- Purpose: a ring that keeps two scissor blades pressed together at their pivot as they wear.
- Where it sits: round a 3.1 mm journal, between a blade's flat outer face (the datum) and the flat underside of a rivet head, 5.2 mm across. The blade's hole is 3.2 mm.
- Space: the head stands 0.26 mm above the blade's face when new, and 0.30 mm after wear. The ring shouldn't show past the head.
- Force: about 80 N when new, and about 50 N after that wear.
- Assembly: the head is first pressed down until the ring is flat, then springs back to 0.26 mm.
- Motion: the blade turns under it by up to 35° at each cut.
- Surroundings: tap water, a drop of oil.
- 200,000 a year.

With only 0.26 mm of height, a shallow disc spring is the form that gives 80 N. I make it 5.2 mm outside, flush with the head, and 3.2 mm inside, to clear the journal.

Hard strip of 301 stainless, 0.25 mm thick, just fits the space. Dished to 0.36 mm, it is pressed down by 0.10 mm. The disc-spring formula, with a shape factor of 0.58, gives 835,000 × 0.25³ × 0.10 / (0.58 × 5.2²) = 83 N. After 0.04 mm of wear it still gives about 50 N.

The cone is only 0.11 mm high, because assembly presses the ring flat and a steeper one would be strained more. Its height after that first flattening has to be measured on samples.

It is blanked, dished in a closed die and tumbled, so that no burr scores the blade.

The part in CadQuery (millimetres):

```python
"""Spring washer. At its free height, so its inner rim is drawn into the head that presses it down."""

import cadquery as cq

PIVOT_HOLE = 3.2  # in the upper blade
HEAD_D = 5.2
WASHER_T = 0.25
WASHER_FREE = 0.36

inner, outer = PIVOT_HOLE / 2, HEAD_D / 2
result = (
    cq.Workplane("XZ")
    .polyline([(outer, 0), (outer, WASHER_T), (inner, WASHER_FREE), (inner, WASHER_FREE - WASHER_T)])
    .close()
    .revolve(360, (0, 0, 0), (0, 1, 0))
)
```
